A bearing block has to be set to the height of a ball nut, to within a few hundredths of a millimetre. Each of its two feet stands on a shim; this is the middle size, 0.3 mm high, of a set in steps of 0.02 mm.

Measure x from the module's middle and y from the block's outer face. The foot covers x = 31 to 50 and y = 0 to 35, on a flat aluminium seat that ends inward at x = 30.5. Two M6 screws pass at x = 39, y = 17.5 and 28.5, and a 4 mm dowel at x = 46, y = 23. Each screw clamps with about 8 kN. Coolant may creep in. A module has four, so 800 a year. They serve left and right alike.

The shim's only working size is its thickness, so I leave that to the rolling mill: 304 stainless shim stock, which comes in graded thicknesses and does not rust under coolant. Only the outline and the holes are cut, by laser, and one outline serves every thickness. The laser's burr can stand higher than a step of 0.02 mm, so all edges are stoned flush with both faces, and each shim is then measured with a micrometer.

It covers nearly the whole foot, 19 by 34 mm, and stays 0.5 mm inside the block's front and back faces and the seat's inner edge so that nothing sticks out there. About 560 mm² remain after the holes, so two screws at 8 kN press it with 29 MPa, which the aluminium on both sides bears easily.

The holes are 6.6 mm for the screws and 4.5 mm for the dowel. They only clear; the dowel locates the block, not the shim. The corners are rounded to 1 mm. Turned over, the same piece fits the other foot.

The model, in CadQuery:

```python
"""Foot shim."""

import cadquery as cq

CLEARANCE = {3: 3.4, 4: 4.5, 5: 5.5, 6: 6.6}
TROUGH_X = 30.5
RAIL_X = 39
BLOCK_T = 35
FOOT_X = 50
SHIM_T, SHIM_INSET = 0.3, 0.5  # each block's pair is picked in steps of 0.02, to bring its bearing to the height of the nut
FOOT_SCREWS = [(x, y) for x in (-RAIL_X, RAIL_X) for y in (17.5, 28.5)]
FOOT_DOWEL_X, FOOT_DOWEL_Y = 46, 23
FOOT_DOWELS = [(-FOOT_DOWEL_X, FOOT_DOWEL_Y), (FOOT_DOWEL_X, FOOT_DOWEL_Y)]
SHIM_OUTLINE = [
    (TROUGH_X + SHIM_INSET, SHIM_INSET),
    (FOOT_X, SHIM_INSET),
    (FOOT_X, BLOCK_T - SHIM_INSET),
    (TROUGH_X + SHIM_INSET, BLOCK_T - SHIM_INSET),
]

result = (
    cq.Workplane("XY")
    .polyline(SHIM_OUTLINE)
    .close()
    .extrude(SHIM_T)
    .edges("|Z")
    .fillet(1)
    .pushPoints(FOOT_SCREWS[2:])
    .circle(CLEARANCE[6] / 2)
    .cutThruAll()
    .pushPoints(FOOT_DOWELS[1:])
    .circle(CLEARANCE[4] / 2)
    .cutThruAll()
)
```
